A robot's forearm rolls in this housing, which is fixed to the front of the elbow. Counted from its rear face along the roll axis, it takes two angular contact bearings, 110 mm outside and 20 mm wide, at 31 and 137 mm, a 140 mm lip seal at the nose from 163 mm, and a 138 mm gear wheel at 1 to 17 mm; a 34 mm bush for the drive's second shaft enters 29 mm deep, 76.5 mm below the axis and centred at (−0.2, −76.5), with a 27.5 mm wave spring beyond it that rests at 30.5 mm, and two M5 bolts clamp its flange to the rear face, 24.5 mm from its centre and 30° below level on either side; the forearm has a 6 mm zero notch, from (73, 0) outward, that one in the nose must face; and the elbow has M8 threads at (±70, 71), (±74, −50) and (±48, −123) and 6 mm dowels at (−75, 42) and (75, −25). The tool pulls sideways on its flange with up to 600 N, 755 mm ahead of the rear face, the gears run in oil, coolant splashes the outside, and 1,500 are needed a year.

The bearings' centres are 106 mm apart, at 41 and 147 mm. 600 N at 755 mm therefore load the front one with 600 × 714 / 106 = 4.0 kN, and the rear one with 3.4 kN, besides the forearm's own weight. That asks for stiff seats that stay in line.

Ductile iron is stiff and expands much like the bearings' steel, so their fit holds when warm. The housing is sand-cast upright round one core. The barrel is about 155 mm across, with some 13 mm of wall between the bearings. Both seats are ground in one holding, so that they share an axis.

The flange is 24 mm thick and reaches down past the second shaft, whose bush gets a boss of its own. Wheel and bush thus sit in the same casting, and their mesh can be set on the bench with the rear open.

At the nose, a 140 mm seat holds the lip seal outside the front bearing, against oil and coolant.

CAD program (CadQuery, mm):

```python
"""Tube housing. The roll axis is x, which counts from the elbow's own axis: the rear face lies at x = 125, the nose at 300.
Places across it are (y, z), with z up and y to the left as seen from the rear."""

import math
import cadquery as cq


def polar(r, angle, centre=(0, 0)):
    return centre[0] + r * math.cos(math.radians(angle)), centre[1] + r * math.sin(math.radians(angle))


def both(*spots):
    return [(s * u, v) for u, v in spots for s in (-1, 1)]


LEAD_IN = 0.5
STOCK = 3
DRAFT = 2
NOTCH = 6
N7 = -0.006
DRILL_POINT = 140
WAVE_FITTED = 1.5
CENTRE = (0, 0)
HOUSING_FRONT = 125
LAY_PINION_TEETH = 17
WHEEL_4_TEETH = 136
LAY_AT = (0, -(WHEEL_4_TEETH + LAY_PINION_TEETH) / 2)
ECCENTRIC = 0.2
BUSH_D = 34
BUSH_BOLT_R = 24.5
BUSH_BOLT_ANGLES = (-30, -150)
LAY_END = 154
BUSH_AT = (LAY_AT[0] - ECCENTRIC, LAY_AT[1])
NOSE_SPOTS, NOSE_DOWELS = both((70, 71), (74, -50), (48, -123)), ((-75, 42), (75, -25))
DOWEL_SEAT = 12
NOSE_DOWEL_L = 28
NOSE_FLANGE = 149
NOSE_END = 300
NOSE_OUTLINE = [(-84, 85, 14), (-84, -62, 30), (-58, -139, 20), (58, -139, 20), (84, -62, 30), (84, 85, 14)]
NOSE_BARREL = [(0, 140), (80, 140), (77, NOSE_END + STOCK), (0, NOSE_END + STOCK)]
NOSE_ROOM = [(0, 115), (68, 115), (68, 142), (51, 142), (49, 184), (66, 194), (65, 244), (50, 254), (51.5, 286), (66, 293), (66, 310), (0, 310)]
TUBE_BEARINGS, TUBE_SEAL = (156, 262), 288
TUBE_SEAT = 110 + N7


def spun(profile, spot=CENTRE):
    """A profile (radius, level) revolved about the axis through the spot."""
    return cq.Workplane("ZX", origin=(0, *spot)).polyline(profile).close().revolve(360, (0, 0, 0), (0, 1, 0))


def drilled(spot, d, depth, pilot_d, pilot_depth):
    """A blind hole in the rear face, with the deeper pilot drill that goes first."""
    floor, end = HOUSING_FRONT + depth, HOUSING_FRONT + pilot_depth
    tip = end + pilot_d / 2 / math.tan(math.radians(DRILL_POINT / 2))
    return spun([(0, HOUSING_FRONT - 0.5), (d / 2, HOUSING_FRONT - 0.5), (d / 2, floor), (pilot_d / 2, floor), (pilot_d / 2, end), (0, tip)], spot)


def at_boss_root(edge):
    """Whether the lay shaft boss meets the flange or the barrel in this edge."""
    x, y, z = edge.positionAt(0.5).toTuple()
    near_boss = x < 166 and math.hypot(y - LAY_AT[0], z - LAY_AT[1]) < 24
    return near_boss and (x < NOSE_FLANGE + 0.1 or math.hypot(y, z) < 80)


# cast skin
outline = cq.Sketch().polygon([(u, v) for u, v, _ in NOSE_OUTLINE + NOSE_OUTLINE[:1]])
for u, v, r in NOSE_OUTLINE:
    outline = outline.vertices(cq.selectors.NearestToPointSelector((u, v, 0))).fillet(r).reset()

flange = (
    cq.Workplane("YZ", origin=(HOUSING_FRONT - STOCK, 0, 0))
    .placeSketch(outline)
    .extrude(NOSE_FLANGE - HOUSING_FRONT + STOCK, taper=DRAFT)
    .faces(">X")
    .edges()
    .fillet(2)
)
boss_end_r = 24 - 25 * math.tan(math.radians(5))
boss = spun([(0, 140), (24, 140), (boss_end_r, 165), (0, 165)], LAY_AT).faces(">X").edges().fillet(5)
skin = flange.union(spun(NOSE_BARREL)).union(boss).edges().filter(at_boss_root).fillet(3)

# cored room
room = (
    spun(NOSE_ROOM)
    .edges("%CIRCLE")
    .filter(lambda e: 190 < e.Center().x < 250)
    .fillet(8)
)
nose = skin.cut(room)

# flange face
rear = cq.Workplane("YZ", origin=(HOUSING_FRONT, 0, 0))
nose = nose.cut(rear.rect(200, 400).extrude(-4 * STOCK))

# wheel room and rear bearing
nose = nose.cut(spun([
    (0, HOUSING_FRONT - STOCK),
    (143 / 2 + LEAD_IN, HOUSING_FRONT - STOCK),
    (143 / 2 + LEAD_IN, HOUSING_FRONT),
    (143 / 2, HOUSING_FRONT + LEAD_IN),
    (143 / 2, 145),
    (TUBE_SEAT / 2 + LEAD_IN, 145),
    (TUBE_SEAT / 2, 145 + LEAD_IN),
    (TUBE_SEAT / 2, TUBE_BEARINGS[0] + 20),
    (0, TUBE_BEARINGS[0] + 20),
]))

# lay shaft bush and spring seat
nose = nose.cut(spun([
    (0, HOUSING_FRONT - STOCK),
    (BUSH_D / 2 + LEAD_IN, HOUSING_FRONT - STOCK),
    (BUSH_D / 2 + LEAD_IN, HOUSING_FRONT),
    (BUSH_D / 2, HOUSING_FRONT + LEAD_IN),
    (BUSH_D / 2, LAY_END + 0.5),
    (28 / 2, LAY_END + 0.5),
    (28 / 2, LAY_END + WAVE_FITTED),
    (0, LAY_END + WAVE_FITTED),
], BUSH_AT))

# bush bolts, M5
for angle in BUSH_BOLT_ANGLES:
    nose = nose.cut(drilled(polar(BUSH_BOLT_R, angle, BUSH_AT), 5, 11, 4.2, 13))

# flange screws, M8
nose = nose.cut(rear.pushPoints(NOSE_SPOTS).circle(9 / 2).extrude(25))

# dowels
dowel_depth = NOSE_DOWEL_L - DOWEL_SEAT + 1
for spot in NOSE_DOWELS:
    nose = nose.cut(drilled(spot, 6.02, dowel_depth, 5.8, dowel_depth + 1))

# nose face
nose = nose.cut(cq.Workplane("YZ", origin=(NOSE_END, 0, 0)).rect(170, 170).extrude(4 * STOCK))

# seal and front bearing
nose = nose.cut(spun([
    (0, NOSE_END + STOCK),
    (140 / 2 + LEAD_IN, NOSE_END + STOCK),
    (140 / 2 + LEAD_IN, NOSE_END),
    (140 / 2, NOSE_END - LEAD_IN),
    (140 / 2, TUBE_SEAL),
    (124 / 2, TUBE_SEAL),
    (124 / 2, 283),
    (TUBE_SEAT / 2 + LEAD_IN, 283),
    (TUBE_SEAT / 2, 283 - LEAD_IN),
    (TUBE_SEAT / 2, TUBE_BEARINGS[1]),
    (0, TUBE_BEARINGS[1]),
]))

# spot faces of the flange screws
nose = nose.cut(cq.Workplane("YZ", origin=(NOSE_FLANGE - 1, 0, 0)).pushPoints(NOSE_SPOTS).circle(15 / 2).extrude(3))

# axis 4 mark: a gauge blade drops into the notches of both links when their axis stands at 0
mark = (
    cq.Workplane("YZ", origin=(NOSE_END - 4, 0, 0))
    .center((73 + 86) / 2, 0)
    .rect(86 - 73, NOTCH)
    .extrude(5)
    .edges("|X")
    .fillet(NOTCH / 2 - 0.1)
)
nose = nose.cut(mark)

result = nose
```
